Inside a robot's control cabinet, a plate full of electrical units stands upright on a steel deck. This piece holds it from behind; a pair does the job, so 240 are needed a year.

- Plate and units weigh about 28 kg together, with their centre roughly 360 mm above the deck.
- The plate is fixed to each piece by two M8 screws from the front, 40 and 665 mm above the deck. Nobody can reach behind it with a spanner.
- Between the plate's back and a girder on the deck there are 28 mm. The cabinet's roof is far above.
- In transport the station may be jolted sideways by 1 g.
- Dry, indoors.

With 28 mm behind the plate and no access for nuts, a solid bar with threads in it is the simplest post. I use 25 mm square S235, sawn to 680 mm and welded to the deck. It leaves 3 mm to the girder.

Two M8 threads run right through the bar. The upper one is 25 mm long, and 15 mm below the bar's end. Behind the lower one the girder is only 3 mm away, so the tap must be stopped before it strikes, which leaves about 20 mm of full thread. The M8 × 20 screws pass through 5 mm of plate and need 15 mm.

A jolt of 1 g on 28 kg gives 275 N at 360 mm, or 99 N m at the foot. Two bars share it: 99,000 / (2 × 2,604 mm³) = 19 MPa. The lower thread is the weakest place: 275 N at 320 mm is 88 N m there, and the 8 mm hole leaves 17 × 25² / 6 = 1,771 mm³, so 88,000 / (2 × 1,771 mm³) = 25 MPa. S235 this thick yields at 225 MPa. A folded sheet post would be lighter, but would need weld nuts and a foot flange. The threads are cut after welding, so both posts suit the plate, and the bar is painted with the base.

CAD program (CadQuery, mm):

```python
"""Upright. Two of them stand on the deck behind the mounting plate. y is the height above the deck, and the plate lies on the face at z = 0."""

import cadquery as cq

PANEL = (530, 20, 680)
UPRIGHT = 25
UPRIGHT_SCREWS = (40, 665)

result = (
    cq.Workplane("XY")
    .box(UPRIGHT, PANEL[2], UPRIGHT, centered=(True, False, False))
    .translate((0, 0, -UPRIGHT))
    .faces(">Z")
    .workplane(origin=(0, 0, 0))
    .pushPoints([(0, y) for y in UPRIGHT_SCREWS])
    .hole(8)
)
```
